600 a year, two per robot: the lids on the outer sides of a forked shoulder, one shape for both sides. The cheek's face is a slot shape, 166 mm wide, with end centres 53 mm apart, and its opening starts 13 mm inside the edge. Taking the upper centre as datum, M4 threads are at (0, 76.5), (±66.3, 38.3), (±76.5, −40) and (±49.2, −111.6).

On one side a wiring bundle 20 mm thick runs up the middle and stands 8 mm out of the face. A 2 mm rubber seal goes between and should be squeezed by a fifth, no more. Expect knocks from parts and trolleys, plus dust and splashing. Fitters remove the lid for service, so the screws must be easy to reach.

The bundle needs depth and the knocks call for metal, so I make a crowned shell in A356, sand-cast over one flat core. At 600 a year a pattern pays where a die wouldn't.

The crown rises 17 mm above a 6 mm rim. With a 3.5 mm wall that leaves 19.5 mm inside at the middle, well clear of the 8 mm bundle. A curved shell is also stiffer than a flat one. The sides lean 2 degrees outside and 3 inside, so pattern and core draw.

The rim is milled. A 2 mm lip stands 1.6 mm proud of the seal's seat and stops on the cheek, which sets the squeeze. The seven screws sit in 10 mm notches, open to the side, with their seats 4.5 mm above the face; a key reaches them straight on. The land is 15 mm wide, to keep a full wall behind the notches. Two small tapped holes in the crown take plugs. The cover is tumbled and painted.

CAD program (build123d, mm):

```python
"""Shoulder cover."""

import math
from typing import NamedTuple
from build123d import *

WRIST_X = 393
GAP = 1.5  # between two links
PITCH = {3: 0.5, 4: 0.7, 5: 0.8, 6: 1, 8: 1.25, 10: 1, 12: 1, 16: 1.5}  # M10 to M16 are fine threads
CLEARANCE = {3: 3.4, 4: 4.5, 5: 5.5, 6: 6.6, 8: 9}
SHOULDER_R, SHOULDER_SPAN = 83, 53
NECK_X = 158
ELBOW_COVER_SIZE = (96, 128)
FORE_REAR = NECK_X + GAP
FORE_H, FORE_R, FORE_TAPER_X = 100, 46, 330
FORE_BULKHEAD = 174
COVER_RIM, COVER_WALL, COVER_SEAT = 6, 3.5, 4.5
COVER_OVERHANG = 2  # of the rim over the link's opening, for a full wall behind the screw notches
GASKET_ROOM = 1.6
GASKET_LIP = 2
CROWN_HOLE_X = 13


class Cover(NamedTuple):
    """A crowned cover. Its spine runs along y from start to end, with the rim face on z = 0."""
    half: float
    start: float
    end: float
    rise: float
    land: float
    screw: int
    notch: float
    screws: list
    crown_holes: float = None
    crown_boss: float = 6


def pairs(*spots):
    return [(side * x, y) for x, y in spots for side in (-1, 1)]


def polar(r, angle, y=0):
    return r * math.cos(math.radians(angle)), y + r * math.sin(math.radians(angle))


SHOULDER_SCREW_R = 76.5
FORE_SCREW_R = 40.5
SHOULDER_COVER = Cover(SHOULDER_R, -SHOULDER_SPAN, 0, 17, 13, 4, 10, [(0, SHOULDER_SCREW_R), *pairs(
    polar(SHOULDER_SCREW_R, 30), (SHOULDER_SCREW_R, -40), polar(SHOULDER_SCREW_R, -50, -SHOULDER_SPAN))], -SHOULDER_SPAN / 2)
FORE_COVER = Cover(FORE_H / 2, FORE_REAR - WRIST_X, 0, 7, 11.5, 3, 8, pairs(
    (44, -225), (44, -158), (44, -65), polar(FORE_SCREW_R, 22)), -98, 4)
ELBOW_COVER = Cover(ELBOW_COVER_SIZE[0] / 2, -ELBOW_COVER_SIZE[1] / 2, ELBOW_COVER_SIZE[1] / 2, 5, 11, 3, 8,
                    pairs((42.5, -45), (42.5, 0), (42.5, 45)))


class Holes(NamedTuple):
    """Like holes, entering at a plane that looks out of the metal."""
    plane: Plane
    at: list
    d: float
    depth: float
    kind: str = "drilled"  # drilled, tapped, reamed, or flat for a spot face
    through: bool = False
    above: float = 0  # metal that stands over the plane

    @property
    def drill(self):
        return self.d - {"tapped": PITCH.get(self.d), "reamed": 0.2}.get(self.kind, 0)

    @property
    def drill_depth(self):
        return self.depth + {"tapped": 2.5 * PITCH.get(self.d, 0), "reamed": 1}.get(self.kind, 0)

    def places(self, grip=0):
        return [self.plane.location * Pos(x, y, grip) for x, y in self.at]


def clear(plane, at, d, depth):
    return Holes(plane, at, CLEARANCE[d], depth, through=True)


def turned(plane, corners, mode=Mode.ADD):
    """Revolves a profile of (diameter, height) corners about the plane's axis."""
    with BuildSketch(Plane(plane.origin, plane.x_dir, -plane.y_dir)) as profile:
        Polygon(*[(d / 2, h) for d, h in corners], align=None)
    revolve(profile.sketch, Axis(plane.origin, plane.z_dir), mode=mode)


def prism(plane, sketch, start, end, mode=Mode.ADD, taper=0):
    extrude(plane.offset(start) * sketch, end - start, dir=plane.z_dir, taper=taper, mode=mode)


def drill(*groups):
    for holes in groups:
        corners = [(0, holes.above), (holes.d, holes.above), (holes.d, -holes.depth)]
        if holes.through or holes.kind == "flat":
            corners.append((0, -holes.depth))
        else:
            if holes.drill < holes.d:
                corners += [(holes.drill, -holes.depth), (holes.drill, -holes.drill_depth)]
            corners.append((0, -holes.drill_depth - holes.drill / 2 * math.tan(math.radians(20))))
        with BuildPart() as tool:
            turned(Plane.XY, corners)
        add([tool.part.moved(place) for place in holes.places()], mode=Mode.SUBTRACT)


def cover_outline(cover, inset=0):
    with BuildSketch() as outline:
        if cover is FORE_COVER:
            half, r, corner = cover.half - inset, FORE_R - inset, FORE_TAPER_X - WRIST_X
            rear = cover.start + inset if inset < cover.land else FORE_BULKHEAD - WRIST_X + inset - cover.land
            lean = math.degrees(math.atan2(half, -corner) - math.asin(r / math.hypot(half, corner)))
            x, y = polar(r, lean)
            with BuildLine():
                Polyline((-x, y), (-half, corner), (-half, rear), (half, rear), (half, corner), (x, y))
                ThreePointArc((x, y), (0, r), (-x, y))
            make_face()
            fillet(outline.vertices().group_by(Axis.Y)[0], 10 if inset >= cover.land else 5 - inset)
        elif cover is ELBOW_COVER:
            RectangleRounded(2 * (cover.half - inset), cover.end - cover.start - 2 * inset, 17 - inset)
        else:
            with Locations((0, (cover.start + cover.end) / 2)):
                SlotCenterToCenter(cover.end - cover.start, 2 * (cover.half - inset), rotation=90)
    return outline.sketch


def crown_height(cover, x):
    r = (cover.half ** 2 + cover.rise ** 2) / (2 * cover.rise)
    return COVER_RIM + cover.rise - r + math.sqrt(r ** 2 - x ** 2)


def crown(cover, drop, bottom):
    """All that lies under the cover's crown, lowered by drop: a cylinder along the spine, with spherical ends."""
    wide = cover.half + 3
    with BuildSketch(Plane.XZ) as half:
        with BuildLine():
            top = [(x, crown_height(cover, x) - drop) for x in (wide, wide / 2, 0)]
            ThreePointArc(*top)
            Polyline(top[2], (0, bottom - 9), (wide, bottom - 9), top[0])
        make_face()
    with BuildSketch(Plane.XZ) as whole:
        with BuildLine():
            top = [(x, crown_height(cover, x) - drop) for x in (wide, 0, -wide)]
            ThreePointArc(*top)
            Polyline(top[2], (-wide, bottom - 9), (wide, bottom - 9), top[0])
        make_face()
    start = cover.start - (3 if cover in (FORE_COVER, ELBOW_COVER) else 0)
    end = cover.end + (3 if cover is ELBOW_COVER else 0)
    with BuildPart() as body:
        extrude(Pos(0, start) * whole.sketch, end - start, dir=(0, 1, 0))
        if cover is not ELBOW_COVER:
            revolve(half.sketch, Axis.Z, 180)
        if start == cover.start:
            revolve(Pos(0, start) * half.sketch, Axis((0, start, 0), (0, 0, -1)), 180)
    return body.part


def crown_holes(cover):
    top = crown_height(cover, CROWN_HOLE_X)
    return Holes(Plane.XY.offset(top), pairs((CROWN_HOLE_X, cover.crown_holes)), 4, cover.crown_boss, "tapped", True, 1)


def notch_way(cover, spot):
    """The direction in which a screw's notch runs out through the rim."""
    return Vector(spot[0], spot[1] - min(max(spot[1], cover.start), cover.end)).normalized()


def notch(cover, spot):
    with BuildSketch() as outline:
        SlotCenterPoint(Vector(spot) + notch_way(cover, spot) * cover.notch / 2, spot, cover.notch)
    return outline.sketch


def crown_edges(body):
    """Where the sides meet the crown."""
    return [e for f in body.faces() if abs(f.normal_at().Z) < 0.1 for e in f.edges() if min((e @ 0).Z, (e @ 1).Z) > 1]


def cover_hollow(cover, stock=0):
    with BuildPart() as hollow:
        prism(Plane.XY, cover_outline(cover, cover.land + COVER_OVERHANG), -stock, 40, taper=3)
        add(crown(cover, COVER_WALL, -stock), mode=Mode.INTERSECT)
        fillet(crown_edges(hollow), 2)
        if cover.crown_holes:
            for place in crown_holes(cover).places():
                turned(Plane(place), [(0, -cover.crown_boss), (9, -cover.crown_boss), (11, 0), (0, 0)], Mode.SUBTRACT)
    return hollow.part


def cover_casting(cover, stock=0):
    with BuildPart() as shell:
        prism(Plane.XY, cover_outline(cover), 0, 40, taper=2)
        add(crown(cover, 0, 0), mode=Mode.INTERSECT)
        fillet(crown_edges(shell), 1.5)
        if stock:
            extrude(shell.faces().sort_by(Axis.Z)[0], stock, taper=2)
        add(cover_hollow(cover, stock), mode=Mode.SUBTRACT)
    return shell.part


cover = SHOULDER_COVER

with BuildPart() as piece:
    add(cover_casting(cover))
    prism(Plane.XY, cover_outline(cover, GASKET_LIP), 0, GASKET_ROOM, Mode.SUBTRACT)
    with BuildSketch(Plane.XY.offset(COVER_SEAT)):
        add([notch(cover, spot) for spot in cover.screws])
    extrude(amount=COVER_RIM + cover.rise, mode=Mode.SUBTRACT)
    drill(clear(Plane.XY.offset(COVER_SEAT), cover.screws, cover.screw, COVER_SEAT))
    if cover.crown_holes:
        drill(crown_holes(cover))

result = piece.part
```
